Please design the housing of a small air valve for a vacuum flask. Datum is the mouth of the flask's upright 24/29 taper socket, on its axis. The housing plugs into it and lifts out by hand.

A PTFE plug lies level across the air path. Its taper is 1:5 on diameter, 12 mm across at the middle, with a 5 mm cross hole there. At the thin end a 14 mm washer bears on your part, 16 mm from the socket's axis. Beyond it a finger nut, also 14 mm across, reaches out to 28 mm.

Vacuum hose of 8 mm bore pushes on, and should leave outward on the nut's side. Keep everything under 110 mm above the datum so that it can be lifted out below the funnel.

It sees full vacuum, 0.098 MPa. Two per filter makes 1,000 a year.

The joint is a standard ground taper, so borosilicate tube, worked in the flame on a lathe, is the natural way. After annealing, the 24/29 cone and the plug's barrel are ground. The barrel is also polished, because PTFE turns in it.

The plug's axis sits 27 mm above the socket's mouth. The barrel is 32 mm long, which brings its thin end to the washer's place. It has a thickened bead at each end, with 3.3 to 4 mm of glass round the taper.

Air passes through a 5.2 mm bore, just over the plug's 5 mm hole. Above the barrel the tube bends a right angle and ends in a nozzle 30 mm above the plug's axis, with three barbs of 10 mm for the 8 mm hose. That leaves 18 mm between nozzle and nut, room for fingertips. The top is about 62 mm above the socket.

The model, in CadQuery:

```python
"""Stopcock body."""

import cadquery as cq

NS_R, NS_L, TAPER = 12, 29, 0.05  # NS 24/29; 1:10 on the diameter
COCK_RISE, BARREL_HALF, WAIST_R = 27, 16, 6.5
PLUG_R, PLUG_TAPER = 6, 0.1  # 1:5 on the diameter, as ASTM E911 has it for PTFE plugs
NOZZLE_BORE_R = 2.6
NOZZLE_R, NOZZLE_Z, NOZZLE_BEND, NOZZLE_L = 5, 30, 16, 19


def section(profile):
    sketch = cq.Sketch().polygon([p[:2] for p in [*profile, profile[0]]])
    for r, z, radius in (p for p in profile if len(p) == 3):
        corner = cq.selectors.NearestToPointSelector((r, z, 0))
        sketch = sketch.reset().vertices(corner).fillet(radius)
    return sketch.reset()


def turned(profile):
    return cq.Workplane("XZ").placeSketch(section(profile)).revolve(360, (0, 0, 0), (0, 1, 0))


def to_axis(profile):
    return [(0, profile[0][1]), *profile, (0, profile[-1][1])]


def barbs(crest, depth, start, pitch):
    return [p for i in range(3) for p in ((crest, start + i * pitch + 1), (crest - depth, start + (i + 1) * pitch))]


def plug_r(x):
    return PLUG_R - PLUG_TAPER * x


def elbow(radius, bend, angle):
    """A round bar that leaves the origin along +z and curves toward +x."""
    return cq.Workplane("XY").circle(radius).revolve(angle, (bend, 0, 0), (bend, 1, 0))


def cock_stem():
    """NS 24/29 cone and the tube above it; z = 0 at the plug."""
    tip, top = -COCK_RISE - NS_L, NOZZLE_Z - NOZZLE_BEND
    outside = [(NS_R - TAPER * NS_L, tip), (NS_R, -COCK_RISE), (9.5, 2 - COCK_RISE, 2), (9.5, -14, 4), (WAIST_R, -10.5), (WAIST_R, 10.5), (NOZZLE_R, top)]
    room = [(8.3, tip - 1), (9.5, -COCK_RISE - 3, 2), (7.3, -COCK_RISE, 2), (7.3, -15.5, 2), (NOZZLE_BORE_R, -11.5), (NOZZLE_BORE_R, top)]
    return turned(to_axis(outside)), turned(to_axis(room))


def cock_barrel():
    end, wide, small = BARREL_HALF, plug_r(-BARREL_HALF), plug_r(BARREL_HALF)
    outside = [(wide + 3.3, -end, 1), (wide + 3.3, 3 - end, 1), (wide + 2, 4.5 - end), (small + 3, end - 6), (small + 4, end - 4.5, 1), (small + 4, end, 1)]
    room = [(plug_r(x), x) for x in (-end - 1, end + 1)]
    return [
        turned(to_axis(profile)).rotate((0, 0, 0), (0, 0, 1), 90).rotate((0, 0, 0), (0, 1, 0), 90)
        for profile in (outside, room)
    ]


def cock_nozzle():
    """Barbs for vacuum hose of 8 bore."""
    outside = [(NOZZLE_R, 0), (NOZZLE_R - 0.6, NOZZLE_L - 15), *barbs(NOZZLE_R, 0.6, NOZZLE_L - 15, 5)]
    room = [(NOZZLE_BORE_R, 0), (NOZZLE_BORE_R, NOZZLE_L + 1)]
    return [
        turned(to_axis(profile)).rotate((0, 0, 0), (0, 1, 0), 90).translate((NOZZLE_BEND, 0, NOZZLE_Z))
        for profile in (outside, room)
    ]


def cock_bend():
    return [
        elbow(radius, NOZZLE_BEND, 90).translate((0, 0, NOZZLE_Z - NOZZLE_BEND))
        for radius in (NOZZLE_R, NOZZLE_BORE_R)
    ]


bend, bend_room = cock_bend()
stem, stem_room = cock_stem()
barrel, barrel_room = cock_barrel()
nozzle, nozzle_room = cock_nozzle()

body = (
    bend.union(stem).union(barrel).union(nozzle)
    .cut(bend_room).cut(stem_room).cut(barrel_room).cut(nozzle_room)
)

result = (
    body.edges("%BSPLINE")
    .filter(lambda e: e.startPoint().Length > PLUG_R + 2)
    .fillet(1.2)
)
```
